- Upper half of a 130x38 pocket instrument's case; sees splashes and 1 m drops, reopened for cell changes. 30,000 yearly.
- Datum, mm: tail end, port axis, seam; z outwards.
- Lower half: rim groove 1.2 wide, 1.5 deep, holding 1.2 sponge cord; 2.2x8 screws at (7, ±8.5), (67.5, ±11.5), (107.7, ±13).
- Board: top z −1.3, screw (99.5, 11).
- Keys: 9.7 square, x 70 and 82; feet 11.8 square, 2 high, squeezed a fifth onto the board.
- Cell: 52x25.5, centre x 37.2, top z 3.85, foam above.
- Port hexagon: 9 across flats, x 107.3–109.3; 40 N push, cap torque.
- Lens lands: 2.9 round at (90.7, ±2/±6); 3.1x5.6 at (95/99.5, −8.8); 0.3 film covers the panel.
- Across the seam: port seal, 10.4 round with torch lobe to y −11.35, x 112.9–116.3; charging cover 15.2x7, x 73–88.2, floor y −16.4.

Drops, screws and a finished outer face suit injection-moulded ABS. Every opening in the side or nose lies on the seam, so the tool opens straight, with 1.5° of draft on the walls and 0.5° on ribs and bosses.

A tongue 0.9 mm wide reaches 0.7 mm below the seam. That leaves 0.8 mm for the 1.2 mm cord, a squeeze of one third. The bosses end at z −1.3, on the board or the lower half's towers, so they set the squeeze and not the screw torque. They are 4.4 mm across, with 1.75 mm pilots.

Faces are 1.8 mm thick, less a 0.3 mm recess that brings the film flush. Round the keys a block comes down to z 0.3 and presses their 2 mm feet to 1.6 mm. Ribs stand 0.3 mm clear of the cell.

The hexagon sits in a pocket 9.1 mm across flats. A 1 mm wide crush rib, its tip at z 4.38, overlaps its flat by 0.12 mm. The moulded height varies by about 0.05 mm either way, so at least 0.07 mm is left to crush; an overlap of 0.04 mm could vanish and let the hexagon sit loose. The lower half's designer is asked for the same overlap, with the rib's tip at z −4.38.

CAD program (FreeCAD, mm):

```python
"""Front shell."""

import math
import FreeCAD as App
import Part
from FreeCAD import Vector

LENGTH, NOSE_X, TAIL_R = 130, 116.3, 55
FRONT, COLLAR, PAD, BAND = 7, 10, 8.3, 4.2  # heights from the seam
WALL, SIDE_WALL, DRAFT, GAP = 1.8, 3.4, 1.5, 0.15  # each rim stops GAP short of the seam
ROOM_END = NOSE_X - SIDE_WALL
TAIL_CORNER = [(-0.5, 12.7), (2, 14.7), (6, 16.8), (10.5, 17.6)]
FRONT_ROWS = [(25.5, 17.8, 15, PAD, 3), (27.5, 17.85, 14.7, FRONT, 1.5), (102.8, 19, 14.7, FRONT, 1.5)]
NOSE_ROWS = [(106, 19, 14.5, COLLAR, 2.5), (111, 18.4, 13.9, 9.7, 2.5), (116.5, 17.8, 15.8, 6.7, 1.5), (125, 16.9, 15.3, 6, 1.5)]
HORN_TIP = [(128, 16.3, 14.8, 5.8, 1.5), (129.4, 15.9, 14.4, 5.4, 1.5), (130.2, 15.4, 13.9, 4.7, 1.5)]
SCOOP = [(8, 8.5, PAD), (19.5, 8.8, 7.5), (25.5, 11, 7.2)]  # x, half width and height of its floor
HORN_ROOT_Y, HORN_TIP_Y, HORN_LIP = 11.6, 12.3, 0.6
LAND = 1.1
GROOVE_W = 1.2
TONGUE_W = 0.9
TONGUE_H = 0.7
PANEL_HALF, PANEL_X, FILM = 13.5, (21.3, 22.8, 27, 102.2), 0.3
KEY_XS = (82, 70)
KEY = 9.7
KEY_R = 2.4
KEY_PLAY = 0.15
KEY_FOOT = 2
KEY_SQUEEZE = 0.4
KEY_WELL = 12.6
DOTS, DOT_D = [(90.7, 4 * (1.5 - i)) for i in range(4)], 1.5
LAMPS, LAMP = [(99.5, -8.8), (95, -8.8)], (1.7, 4.2)
CEILING = FRONT - WALL
SQUEEZE = 0.15
LENS_LAND = 0.7
BOARD_TOP = -1.3
SCREW_PAIRS = [(7, 8.5), (67.5, 11.5), (107.7, 13)]
CASE_SCREWS = [(x, side * y) for x, y in SCREW_PAIRS for side in (1, -1)]
BOARD_SCREW, BOARD_GRIPS = (99.5, 11), [(90.5, -13.2), (102.2, -13.2)]
BOSSES = [*CASE_SCREWS, BOARD_SCREW]
PILOT_D = 1.75
PILOT_DEPTH = 6.8
BOSS_D = 4.4
CELL = (52, 25.5, 8.2)
CELL_X = 37.2
CELL_PLAY = 0.3
RIB_T = 1.2
CELL_END = CELL_X + CELL[0] / 2
BULKHEAD_X = CELL_END + CELL_PLAY + RIB_T / 2
PORT_X = 109.3
HEX_AF = 9
HEX_L = 2
THREAD_D = 8
PORT_L = 16
LIP = 0.6
SPLIT_L = 11.4
SPLIT_FLOAT = 0.2
SPLIT_SEAT = PORT_L - LIP - SPLIT_FLOAT - SPLIT_L
STUB_L = 10.5
STUB_X = PORT_X + SPLIT_SEAT + SPLIT_L / 2 - STUB_L
MODULE_D = 7
SLEEVE_D = 6
SLEEVE_X = PORT_X - 5.5
HEADER_L = 1.2
FOCUS = 6.7
HOLDER_X = STUB_X - FOCUS - HEADER_L
HOLDER_L = SLEEVE_X - HOLDER_X
CRADLE_PLAY, CRUSH, HOLDER_PLAY = 0.05, 0.12, 0.3  # the crush exceeds the moulded height's spread, 0.05 either way
TORCH_Y = -9.1
HOOD = (5.6, 4.5)
SEAL_D = 10.4
COVER_X, COVER_H, COVER_Y, COVER_TAB = (73, 88.2), 7, -19, 1.6
RECESS_Y, USB_X, USB_WINDOW, NAIL_Y = -16.4, 79.2, (10.2, 6), -17.85  # USB Micro-B
TETHER_X = 86.6
TETHER = (1, 2.2)
LEAN = math.tan(math.radians(DRAFT))


def polygon(points):
    return Part.makePolygon([Vector(*point) for point in [*points, points[0]]])


def bend(before, corner, after, radius):
    """Start, middle and end of the arc that rounds a corner."""
    a, b = (before - corner).normalize(), (after - corner).normalize()
    half = a.getAngle(b) / 2
    reach = radius / math.tan(half)
    middle = corner + (a + b).normalize() * (radius / math.sin(half) - radius)
    return corner + a * reach, middle, corner + b * reach


def path(bends):
    """Edges through a row of corners, each an arc's three points or a single sharp point."""
    edges = []
    for i, points in enumerate(bends):
        if i:
            edges.append(Part.makeLine(bends[i - 1][-1], points[0]))
        if len(points) == 3:
            edges.append(Part.Arc(*points).toShape())
    return edges


def rounded(points, radius, where=lambda corner: True):
    """An outline with the chosen corners rounded."""
    points = [Vector(*point) for point in points]
    bends = [
        bend(before, corner, after, radius) if where(corner) else (corner,)
        for before, corner, after in zip(points[-1:] + points[:-1], points, points[1:] + points[:1])
    ]
    return Part.Wire(path(bends) + [Part.makeLine(bends[-1][-1], bends[0][0])])


def rectangle(x, y, length, width, radius=0):
    a, b = length / 2, width / 2
    corners = [(x - a, y - b), (x + a, y - b), (x + a, y + b), (x - a, y + b)]
    return rounded(corners, radius) if radius else polygon(corners)


def bowed(side, tail_x, radius):
    """A symmetric plan whose tail bows out to tail_x."""
    points = [Vector(x, -y, 0) for x, y in side] + [Vector(x, y, 0) for x, y in side[::-1]]
    corner = points[-1]
    sag = corner.x - tail_x
    tail_r = (corner.y ** 2 + sag ** 2) / (2 * sag)
    centre = Vector(tail_x + tail_r, 0, 0)

    # the arc between the side and the tail
    along = (points[-2] - corner).normalize()
    inward = Vector(along.y, -along.x, 0)
    start = corner + inward * radius - centre
    run = start.dot(along)
    reach = -run - math.sqrt(run ** 2 - start.dot(start) + (tail_r - radius) ** 2)
    pivot = centre + start + along * reach
    upper = (
        pivot - inward * radius,
        pivot + (corner - pivot).normalize() * radius,
        centre + (pivot - centre) * (tail_r / (tail_r - radius)),
    )
    lower = tuple(Vector(point.x, -point.y, 0) for point in upper[::-1])

    bends = [bend(a, b, c, radius) for a, b, c in zip(points, points[1:], points[2:])]
    tail = Part.Arc(upper[-1], Vector(tail_x, 0, 0), lower[0]).toShape()
    return Part.Wire(path([lower, *bends, upper]) + [tail])


def loft(outlines, ruled=False):
    return Part.makeLoft(outlines, True, ruled, False, 8)


def drafted(outline, start, height, draft=0):
    """A solid along z on a flat outline; it narrows with a positive draft."""
    base = outline.translated(Vector(0, 0, start))
    if not draft:
        return Part.Face(base).extrude(Vector(0, 0, height))
    # A loft keeps sharp corners sharp where the solid widens
    end = outline.makeOffset2D(-abs(height) * math.tan(math.radians(draft)), 2).Wires[0]
    return loft([base, end.translated(Vector(0, 0, start + height))], ruled=True)


def section(x, half, top, height, radius):
    """Half of the case, across: an upright band, a chamfer and a flat top."""
    band = min(BAND, height - 1.8)
    side = [(half, GAP), (half - LEAN * band, band), (top, height)]
    points = [(x, y, z) for y, z in [*side, *[(-y, z) for y, z in side[::-1]]]]
    return rounded(points, radius, lambda corner: corner.z > 1)


def post(d, start, end, draft=0.5):
    """A drafted round boss or core pin along z, d across at its start."""
    height = end - start
    end_radius = d / 2 + height * math.tan(math.radians(draft))
    return Part.makeCone(d / 2, end_radius, height, Vector(0, 0, start))


def rib(x, y, length, width, start, end, draft=0.5):
    """A drafted rib along z, length by width at its start."""
    return drafted(rectangle(x, y, length, width), start, end - start, -draft)


def both_sides(shape):
    return shape.fuse(shape.mirror(Vector(0, 0, 0), Vector(0, 1, 0)))


def fillet_along(shape, axis, radius):
    """Round a box's edges that run along an axis."""
    edges = [edge for edge in shape.Edges if abs(edge.tangentAt(edge.FirstParameter).dot(axis)) > 0.9]
    return shape.makeFillet(radius, edges)


def room_plan(grow=0):
    side = [(5, 12), (9, 17.5 - SIDE_WALL), (106, 19 - SIDE_WALL), (ROOM_END, 18.2 - SIDE_WALL)]
    plan = bowed(side, SIDE_WALL, 2)
    return plan.makeOffset2D(grow).Wires[0] if grow else plan


def room(grow=0):
    # The room in a shell that lies face up
    floor = FRONT - WALL
    tail = [(10, 14, PAD - WALL - 0.3), (17, 14, PAD - WALL - 0.6), (20, 13.6, floor)]
    rows = [(1, 13, 3.4), (6, 13, 5.2), *tail, (103.6, 13.8, floor), (106.8, 13.6, COLLAR - WALL), (110.6, 13, 7.7), (115.5, 14, 5.2)]
    outlines = []
    for x, top, height in rows:
        side = [(20, -3), (20, -2 + grow), (top + grow / 2, height + grow)]
        outlines.append(polygon([(x, y, z) for y, z in [*side, *[(-y, z) for y, z in side[::-1]]]]))
    return loft(outlines, ruled=True).common(drafted(room_plan(grow + 2 * LEAN), -2, 12, DRAFT))


def horn_core(grow=0):
    core = rounded([(NOSE_X + 0.4, 13.3), (127, 13.7), (127, 15), (NOSE_X + 0.4, 16.1)], 0.6)
    return core.makeOffset2D(grow).Wires[0] if grow else core


def half_case():
    """A shell that lies face up, before its bosses and openings."""
    tail = [(x, half, half - 2.8, PAD, 3) for x, half in TAIL_CORNER]
    case = (
        loft([section(*row) for row in tail])
        .fuse(loft([section(*row) for row in [tail[-1], *FRONT_ROWS, *NOSE_ROWS]], ruled=True))
        .fuse(loft([section(*row) for row in [NOSE_ROWS[-1], *HORN_TIP]]))
    )

    tail_end = rounded(
        [(0, 0, 0), (0.2, 0, 7.2), (22, 0, 9.6), (22, 0, 12), (-9, 0, 12), (-9, 0, 0)],
        7,
        lambda corner: 6 < corner.z < 8,
    )
    turned = Vector(TAIL_R, 0, 0), Vector(0, 0, 1)
    case = case.cut(Part.Face(tail_end).rotated(*turned, -40).revolve(*turned, 80))

    # leaves the two horns
    side = [(NOSE_X, HORN_ROOT_Y), (LENGTH, HORN_TIP_Y), (LENGTH, 20), (LENGTH + 5, 20)]
    notch = rounded([*[(x, -y) for x, y in side], *side[::-1]], 0.9, lambda corner: abs(corner.y) < 13)
    case = case.cut(drafted(notch, 0, COLLAR, -DRAFT))
    case = case.cut(both_sides(drafted(horn_core(), 0, 4.3, DRAFT)))  # the horns are cored
    return case.cut(room())


def seam_openings():
    """What both shells leave free: the nose window, and the cover's recess, socket window, tether slot and nail notch."""
    # Port ring and torch seat
    nose = Part.makeCylinder(SEAL_D / 2 - SQUEEZE, SIDE_WALL + 2, Vector(ROOM_END - 1, 0, 0), Vector(1, 0, 0))
    width, height = HOOD[1] + 4 - 2 * SQUEEZE, HOOD[0] - 2 * SQUEEZE
    torch = Part.makeBox(SIDE_WALL + 2, width, height, Vector(ROOM_END - 1, TORCH_Y + 2 - width / 2, -height / 2))
    torch = fillet_along(torch, Vector(1, 0, 0), 2 - SQUEEZE)

    length, height = COVER_X[1] - COVER_X[0] - SQUEEZE, COVER_H - SQUEEZE
    recess = Part.makeBox(length, 4, height, Vector(sum(COVER_X) / 2 - length / 2, RECESS_Y - 4, -height / 2))
    recess = fillet_along(recess, Vector(0, 1, 0), 1.2)

    length, height = USB_WINDOW
    socket = Part.makeBox(length, 2.5, height, Vector(USB_X - length / 2, RECESS_Y - 0.5, -height / 2))
    socket = fillet_along(socket, Vector(0, 1, 0), 0.5)

    length, height = TETHER[0] + 0.3, TETHER[1] + 0.3
    tether = Part.makeBox(length, 2.5, height, Vector(TETHER_X - length / 2, RECESS_Y - 0.5, -height / 2))

    tip = COVER_X[0] - COVER_TAB
    nail = polygon([(tip - 3.5, COVER_Y), (COVER_X[0] + 2, COVER_Y), (COVER_X[0] + 2, NAIL_Y), (tip - 1, NAIL_Y)])
    nail = drafted(nail, -(COVER_H / 2 - 0.6), 2 * (COVER_H / 2 - 0.6))
    return nose.multiFuse([torch, recess, socket, tether, nail])


def cradles():
    # The hexagon's pocket takes push, pull and torque, and the screws squeeze it between two crush ribs.
    # The rear rib stands clear of the aligned holder
    middle, pocket = PORT_X - HEX_L / 2, HEX_L + 2 * CRADLE_PLAY
    ribs = rib(middle, 0, pocket + 2 * RIB_T, 12.4, GAP, COLLAR)
    ribs = ribs.fuse(rib(HOLDER_X + HOLDER_L / 2, 0, RIB_T, 11, GAP, COLLAR))
    for x, radius in ((HOLDER_X, MODULE_D / 2 + HOLDER_PLAY), (SLEEVE_X, SLEEVE_D / 2 + HOLDER_PLAY), (PORT_X, THREAD_D / 2 + CRADLE_PLAY)):
        ribs = ribs.cut(Part.makeCylinder(radius, 4, Vector(x, 0, 0), Vector(1, 0, 0)))
    corner_r = (HEX_AF / 2 + CRADLE_PLAY) / math.cos(math.pi / 6)
    hexagon = polygon([
        (middle - pocket / 2, corner_r * math.cos(i * math.pi / 3), corner_r * math.sin(i * math.pi / 3))
        for i in range(6)
    ])
    return (
        ribs.cut(Part.Face(hexagon).extrude(Vector(pocket, 0, 0)))
        .cut(rib(middle, 0, pocket, 7, 0, COLLAR, -0.5))
        .fuse(rib(middle, 0, pocket + RIB_T, 1, HEX_AF / 2 - CRUSH, COLLAR))
    )


def tongue(outer, inner):
    """A tongue between two outlines, from the rim down past the seam."""
    height = -(TONGUE_H + GAP)
    return drafted(outer, GAP, height).cut(drafted(inner, GAP, height))


def track(width):
    """The seal's way round the case."""
    middle = LAND + GROOVE_W / 2
    return tongue(room_plan(middle + width / 2), room_plan(middle - width / 2))


def cover_gap():
    """Where the USB cover takes the place of tongue and cord."""
    length = COVER_X[1] - COVER_X[0] - SQUEEZE
    return Part.makeBox(length, 6, 4, Vector(sum(COVER_X) / 2 - length / 2, RECESS_Y - 3, -2))


def panel(z, grow=0):
    x0, x1, x2, x3 = PANEL_X
    side = [(x1 - grow, 9 + grow / 3), (x2 - grow / 2, PANEL_HALF + grow), (x3 + grow, PANEL_HALF + grow)]
    return bowed(side, x0 - grow, 0.5).translated(Vector(0, 0, z))


def windows(grow=0):
    start, height = CEILING - 0.5, WALL + 1
    dots = [Part.makeCylinder(DOT_D / 2 + grow, height, Vector(x, y, start)) for x, y in DOTS]
    lamps = [
        drafted(rectangle(x, y, LAMP[0] + 2 * grow, LAMP[1] + 2 * grow, 0.4 + grow), start, height)
        for x, y in LAMPS
    ]
    return dots + lamps


def make_front_shell():
    boss = post(BOSS_D, BOARD_TOP, COLLAR).rotated(Vector(0, 0, 0), Vector(0, 0, 1), 180)
    parts = [boss.translated(Vector(x, y, 0)) for x, y in BOSSES]
    for side, tail, middle, nose in zip((1, -1), BOSSES[0:2], BOSSES[2:4], BOSSES[4:6]):  # webs tie the bosses to the wall
        parts.append(rib(tail[0] - 3, tail[1], 4, 1.2, GAP, COLLAR))
        parts.append(rib(middle[0], middle[1] + 3 * side, 1.3, 4, GAP, COLLAR))
        parts.append(rib(nose[0], nose[1] + 2.6 * side, 3.6, 4, GAP, COLLAR))
        for step in (-18, -6, 6, 18):  # the cell's pocket
            parts.append(rib(CELL_X + step, side * (CELL[1] / 2 + CELL_PLAY + 2), 2, 4, GAP, COLLAR))
    parts.append(rib(2 * CELL_X - BULKHEAD_X, 0, RIB_T, 10, 1, COLLAR))
    parts.append(rib(BULKHEAD_X, 0, RIB_T, 34, 1, COLLAR))
    for x, y in BOARD_GRIPS:  # with their fellows in the rear shell they grip the board's free side
        parts.append(post(2.2, BOARD_TOP, COLLAR).translated(Vector(x, y, 0)))

    # the keys' well presses their feet on the board
    well = rectangle(sum(KEY_XS) / 2, 0, KEY_XS[0] - KEY_XS[1] + KEY_WELL, KEY_WELL, KEY_R + 1.4)
    parts.append(drafted(well, BOARD_TOP + KEY_FOOT - KEY_SQUEEZE, FRONT - (BOARD_TOP + KEY_FOOT - KEY_SQUEEZE) + (BOARD_TOP + KEY_FOOT - KEY_SQUEEZE), -0.5))
    shell = parts[0]
    for part in parts[1:]:
        shell = shell.fuse(part)
    shell = shell.fuse(cradles())
    shell = shell.common(room(0.8))
    shell = shell.fuse(half_case())

    shell = shell.fuse(track(TONGUE_W).cut(cover_gap()))
    shell = shell.fuse(both_sides(tongue(horn_core(HORN_LIP), horn_core())))  # lips tie the horns' halves
    shell = shell.cut(loft([panel(FRONT - FILM, 0.25), panel(FRONT + 1.5, 1.7)], ruled=True))

    # the scoop in the tail
    scoop = [
        polygon([(x, -half, z), (x, half, z), (x, half + 3, z + 1.5), (x, -half - 3, z + 1.5)])
        for x, half, z in SCOOP
    ]
    shell = shell.cut(loft(scoop, ruled=True))

    key_hole = KEY + 2 * KEY_PLAY
    for x in KEY_XS:
        shell = shell.cut(drafted(rectangle(x, 0, key_hole, key_hole, KEY_R + KEY_PLAY), FRONT, -FRONT, -0.6))
    for window in windows(LENS_LAND + 0.1):
        shell = shell.cut(window)
    shell = shell.cut(seam_openings())
    for x, y in BOSSES:
        shell = shell.cut(post(PILOT_D, BOARD_TOP, BOARD_TOP + PILOT_DEPTH, -0.5).translated(Vector(x, y, 0)))
    return shell.removeSplitter()


result = make_front_shell()
Part.show(result)
```
